Design the piece that carries one folding arm between two 2 mm frame plates, 37 mm apart. Radii are from the frame's centre, heights from the lower plate's top.

The arm's root, 19 mm wide at its pin and 15 mm wide above that, turns on a 4 x 27 mm shoulder with an M3 end, at radius 160, height 4. Its 28 mm sleeve is centred 18 mm above the pin and ends 5 mm outboard of it; it must stop at 5.4° above level. Folded, a 19 mm wide tail stands upright over the pin, 15.5 mm long, and needs a stop. A hook pulls on a 3 mm steel pin at radius 149.1, height 30.7.

The plates have 2.7 mm holes at radius 153 (upper) and 151 (lower), and the lower one 3.05 mm holes at 141, all 12.5 mm either side. Thrust is 29 N, 323 mm from the pin. Outdoor use; 3,000 a year.

The thrust moment is 29 x 0.323 = 9.4 N m. Taken at the sleeve's axis, 18 mm above the pin, it presses about 520 N on the bracket's front and pulls as much on the pin. The front leans 5.4° so that the sleeve's end lands flat.

The side profile suits an extruded 6061-T6 bar. I saw it 31 mm wide, then mill the fork with 0.2 mm of play. On the threaded side the 4 mm shoulder bears on only 1.9 mm of metal: 260 / (4 x 1.9) = 34 MPa, which is low.

Inside each upright a step stands square over the pin, from 12.5 to 23 mm high, and the folded tail lies flat on it. Two 3 mm pegs, 1.8 mm long, aim the bracket without reaching through the lower plate. M2.5 threads take the plate screws. The outer sides are thinned by 2 mm before and behind the rib that holds those threads.

CAD program (build123d, mm):

```python
"""Hinge bracket."""

import math
from functools import cache
from build123d import *

def sin(angle):
    return math.sin(math.radians(angle))


def cos(angle):
    return math.cos(math.radians(angle))


def turned(x, y, angle):
    return x * cos(angle) - y * sin(angle), x * sin(angle) + y * cos(angle)


def across_x(half):
    """A whole outline from its half at +y."""
    return [*half, *((p[0], -p[1], *p[2:]) for p in reversed(half) if p[1])]


def across_y(half):
    """A whole outline from its half at +x."""
    return [*half, *((-p[0], *p[1:]) for p in reversed(half) if p[0])]


PITCH = {1.6: 0.35, 2: 0.4, 2.5: 0.45, 3: 0.5, 7: 1}
PIN_PRESS = 0.02  # holes that hold a dowel are reamed this much under it; a flat punch presses each dowel flush
LEAD_IN = 0.3  # the chamfer at the mouth of each hole that takes a pin or bush
GAP = 37
PLATE_R = 164
RISE = 5
ARM_PLAY = 0.4  # at rest an arm hangs on its hook; thrust lifts it by this angle to its stop, which leaves the hook 0.17 mm to drop in
HINGE_R = 160
HINGE_Z = 4
HINGE_D = 4
BRACKET_W, BRACKET_BACK, BRACKET_FOOT, FORK_PLAY = 31, 137.5, 4.5, 0.2
BRACKET_TOP_R, BRACKET_BOTTOM_R, BRACKET_SCREW_Y = 153, 151, 12.5
PEG_R = 141
PEG_D = 3
PEG_L = 1.8
STOP_FROM, STOP_TO = 12.5, 23  # heights of the fold stop: a step in each upright, square over the hinge pin
SHOULDER_L = 27
ROOT_W = 15
ROOT_EYE_W = 19
ROOT_TAIL = 15.5  # as wide as the eye; folded, it lies flat on both of the bracket's steps
SLEEVE_FROM = 5
CATCH_AT = (0.5, 25)
CROSS_PIN_AT = (-9, 2.5)
CROSS_PIN_D = 3
UP = (Align.CENTER, Align.CENTER, Align.MIN)
DOWN = (Align.CENTER, Align.CENTER, Align.MAX)


def outline(points, radius=0, plane=Plane.XY):
    """A polygon with rounded corners; a third number gives a corner a radius of its own."""
    with BuildSketch(plane) as sketch:
        corners = [p[:2] for p in points]
        clockwise = sum(a[0] * b[1] - b[0] * a[1] for a, b in zip(corners, corners[1:] + corners[:1])) < 0
        Polygon(*(corners[::-1] if clockwise else corners), align=None)
        for p in points:
            if r := p[2] if len(p) > 2 else radius:
                fillet(sketch.vertices().sort_by_distance((*p[:2], 0))[0], r)
    return sketch.sketch


def lathe(points, radius=0):
    """A section of radius and height, to be revolved about z."""
    return outline(points, radius, Plane.XZ)


def drilled(d, depth):
    """A blind hole down from z = 0, with the drill's point."""
    with BuildPart() as hole:
        revolve(lathe([(0, 0), (d / 2, 0), (d / 2, -depth), (0, -depth - 0.18 * d)]), Axis.Z)
    return hole.part


def tapped(d, thread, depth):
    """A blind thread down from z = 0, at its major diameter, and the tap drill's hole beyond it."""
    with BuildPart() as hole:
        Cylinder(d / 2, thread, align=DOWN)
        add(drilled(d - PITCH[d], depth))
    return hole.part


def lead_in(d):
    """The countersink at the mouth of a hole that runs down from z = 0."""
    with BuildPart() as mouth:
        Cone(d / 2, d / 2 + LEAD_IN, LEAD_IN, align=DOWN)
    return mouth.part


def facing(point, way):
    """A place whose z points along way."""
    return Plane(point, z_dir=way).location


def on_arm(x, z):
    """Radius and height above the lower plate of a point of a raised arm."""
    dx, dz = turned(x, z, RISE)
    return HINGE_R + dx, HINGE_Z + dz


CROSS_PIN_R, CROSS_PIN_Z = on_arm(CATCH_AT[0] + CROSS_PIN_AT[0], CATCH_AT[1] + CROSS_PIN_AT[1])
BRACKET_THREAD, BRACKET_DRILL, REBATE_DEEP = 7, 9, 2
TAIL_ROOM_FROM = HINGE_R - ROOT_TAIL - 3


def bracket_side(plane=Plane.XY):
    """The extruded profile, with the rib from which the pegs are milled."""
    lean = RISE + ARM_PLAY  # of the face that thrust presses the sleeve on
    knee = HINGE_Z + (SLEEVE_FROM - (PLATE_R - HINGE_R) * cos(lean)) / sin(lean)
    top = HINGE_R + (SLEEVE_FROM - (GAP - HINGE_Z) * sin(lean)) / cos(lean)
    rib = [(PEG_R - PEG_D, 0), (PEG_R - PEG_D, -PEG_L), (PEG_R + PEG_D, -PEG_L), (PEG_R + PEG_D, 0)]
    return outline([(BRACKET_BACK, 0), *rib, (PLATE_R, 0), (PLATE_R, knee), (top, GAP), (144.5, GAP), (145.5, 29, 3), (151, 19, 5), (146.5, 11, 3), (146, BRACKET_FOOT, 2), (BRACKET_BACK, BRACKET_FOOT, 1)], plane=plane)


def bracket_rebates(plane=Plane.XY):
    """Both sides are thinned before and behind the rib that holds the screws."""
    with BuildSketch(plane) as rebates:
        add(outline([(156, GAP + 4), (156, 9, 4.1), (PLATE_R + 4, 9), (PLATE_R + 4, GAP + 4)]))
        add(outline([(BRACKET_BACK, 24), (BRACKET_BACK, BRACKET_FOOT), (148.5, BRACKET_FOOT, 4.1), (148.5, 24, 4.1)]))
    return rebates.sketch


@cache
def make_hinge_bracket():
    narrow, wide = ROOT_W + FORK_PLAY, ROOT_EYE_W + FORK_PLAY
    with BuildPart() as bracket:
        extrude(bracket_side(Plane.XZ), BRACKET_W / 2, both=True)
        with Locations((PEG_R, 0, 0)):
            Box(2 * PEG_D, BRACKET_W, PEG_L, align=DOWN, mode=Mode.SUBTRACT)
        with Locations((PEG_R, BRACKET_SCREW_Y), (PEG_R, -BRACKET_SCREW_Y)):
            Cylinder(PEG_D / 2, PEG_L, align=DOWN)
        chamfer(bracket.edges().group_by(Axis.Z)[0], LEAD_IN)
        with Locations((HINGE_R, 0, BRACKET_FOOT)):
            Box(2 * GAP, narrow, GAP, align=UP, mode=Mode.SUBTRACT)
        for front, top in ((PLATE_R, STOP_FROM), (HINGE_R, STOP_TO)):  # room for the root's eye, and for the swing of its tail
            extrude(outline(across_y([(wide / 2, BRACKET_FOOT, 0), (wide / 2, top)]), 3.1, Plane.YZ.offset(front)), BRACKET_BACK - front, mode=Mode.SUBTRACT)
        extrude(outline(across_x([(TAIL_ROOM_FROM, wide / 2), (PLATE_R, wide / 2, 0)]), 3.1), BRACKET_FOOT, mode=Mode.SUBTRACT)
        for side in (1, -1):
            extrude(bracket_rebates(Plane.XZ.offset(side * BRACKET_W / 2)), -side * REBATE_DEEP, mode=Mode.SUBTRACT)
        with Locations(facing((HINGE_R, BRACKET_W / 2, HINGE_Z), (0, 1, 0))):
            Cylinder(HINGE_D / 2, SHOULDER_L, align=DOWN, mode=Mode.SUBTRACT)
            Cylinder(1.5, BRACKET_W, align=DOWN, mode=Mode.SUBTRACT)
            add(lead_in(HINGE_D), mode=Mode.SUBTRACT)
        with Locations(facing((CROSS_PIN_R, BRACKET_W / 2, CROSS_PIN_Z), (0, 1, 0))):
            Hole((CROSS_PIN_D - PIN_PRESS) / 2)
            add(lead_in(CROSS_PIN_D - PIN_PRESS), mode=Mode.SUBTRACT)
        for y in (BRACKET_SCREW_Y, -BRACKET_SCREW_Y):
            with Locations((BRACKET_TOP_R, y, GAP), facing((BRACKET_BOTTOM_R, y, 0), (0, 0, -1))):
                add(tapped(2.5, BRACKET_THREAD, BRACKET_DRILL), mode=Mode.SUBTRACT)
    return bracket.part


result = make_hinge_bracket()
```
